At the front of a grinding spindle that runs at 3,608 rpm in dry abrasive dust, this part clamps the bearings, seals them and carries the wheel guard's arm. Zero is the front face of the bearing's outer ring, 47 mm across; it may be pressed only outside 38 mm diameter. The housing's face is at +3 mm, 90 mm wide, with a 47 mm bore. The spindle has a 27 mm collar as far as +26 mm. A removable wheel hub follows, 36 mm across from +28.5 to +44 mm, where its flange begins. The guard's arm is 10 mm thick with a 45 mm bore; it is turned about the spindle and clamped by its own screw. Nothing may rub on the shaft. Output is 300 machines a year, with one on each.

The bearings must be clamped without doubt, so the spigot is 4 mm long and the flange stands 1 mm off the housing. Four M4 screws on a 57 mm circle then pull only on the outer ring. Their heads are sunk in the 7 mm flange, out of the arm's way.

A rubbing seal would heat and wear at this speed. I use gaps instead. The bore runs 0.25 mm from the collar, with three grooves to catch dust, then steps out and runs 0.25 mm over the hub up to 1 mm from its flange. Dust has to turn corners to get in, and the hub still draws straight off.

The outside of the neck is the arm's 45 mm seat. A circlip groove just beyond the arm keeps it from sliding off when its clamp is loose.

Bore, spigot and neck must be concentric, so it is turned from C45. Blackening limits rust without filling the gaps.

The part in CadQuery (millimetres):

```python
"""Nose cap. Its z = 0 is the flange's rear face, 4 mm in front of the bearing's outer ring; z runs toward the wheel."""

from math import hypot

import cadquery as cq

RUN = 0.05
CLEAR = {4: 4.5, 5: 5.5, 6: 6.6, 8: 9, 10: 11, 14: 15.5}
COUNTERBORE = {4: 8, 5: 9.5, 6: 11, 8: 14}
CIRCLIP_GROOVE = {12: (11.5, 1.1), 45: (42.5, 1.85)}  # across, wide
HEAD_Y, NOSE_CAP_DRAW = (-61, 106), 1  # the housing's front and rear faces, and how far the flange stands off the front one
NOSE_Y = HEAD_Y[0] - NOSE_CAP_DRAW
SPINDLE_Y = -58
BEARING_D = 47
SPINDLE_COLLAR = (27, 26)
BEARING_CAP_D, BEARING_CAP_T, BEARING_CAP_CIRCLE, NECK_D = 68, 7, 57, 45
SEAL_GAP = 0.25
SEAL_END_GAP = 1
WHEEL_BACK = 10
WHEEL_Z = 54
HUB_Z = (28.5, WHEEL_Z + WHEEL_BACK + 2)
HUB_D = 36
HUB_FLANGE_T = 10
NECK_Z = [z - SEAL_END_GAP + NOSE_Y - SPINDLE_Y for z in (HUB_Z[0], WHEEL_Z - HUB_FLANGE_T)]  # where the nose cap lies over the hub
GUARD_ARM_T = 10


def chamfered(points, edge):
    """An anticlockwise (r, z) outline with its outer corners chamfered."""
    profile = []
    for (r0, z0), (r1, z1), (r2, z2) in zip([points[-1], *points], points, [*points[1:], points[0]]):
        ar, az, br, bz = r1 - r0, z1 - z0, r2 - r1, z2 - z1
        if ar * bz - az * br > 0:
            a, b = edge / hypot(ar, az), edge / hypot(br, bz)
            profile += [(r1 - ar * a, z1 - az * a), (r1 + br * b, z1 + bz * b)]
        else:
            profile.append((r1, z1))
    return profile


r, over_hub, t, (groove_d, groove_w) = SPINDLE_COLLAR[0] / 2 + SEAL_GAP, HUB_D / 2 + SEAL_GAP, BEARING_CAP_T, CIRCLIP_GROOVE[NECK_D]
seat, (step, end) = t + GUARD_ARM_T + 0.1, NECK_Z
neck = [
    (NECK_D / 2, t), (NECK_D / 2, seat),
    (groove_d / 2, seat), (groove_d / 2, seat + groove_w),
    (NECK_D / 2, seat + groove_w), (NECK_D / 2, end),
]
grooves = [point for z in (16, 10, 4) for point in ((r, z), (r + 1.5, z), (r + 1.5, z - 2), (r, z - 2))]
profile = [
    (19.5, NOSE_Y - SPINDLE_Y), ((BEARING_D - RUN) / 2, NOSE_Y - SPINDLE_Y), ((BEARING_D - RUN) / 2, 0),
    (BEARING_CAP_D / 2, 0), (BEARING_CAP_D / 2, t),
    *neck, (over_hub, end), (over_hub, step), (r, step), *grooves, (r, -2), (19.5, -2),
]

cap = (
    cq.Workplane("XZ")
    .polyline(chamfered(profile, 0.3))
    .close()
    .revolve(360, (0, 0, 0), (0, 1, 0))
)
cap = (
    cap.copyWorkplane(cq.Workplane("XY", origin=(0, 0, t)))
    .polarArray(BEARING_CAP_CIRCLE / 2, 45, 360, 4)
    .cboreHole(CLEAR[4], COUNTERBORE[4], 4.2, t)
)

result = cap
```
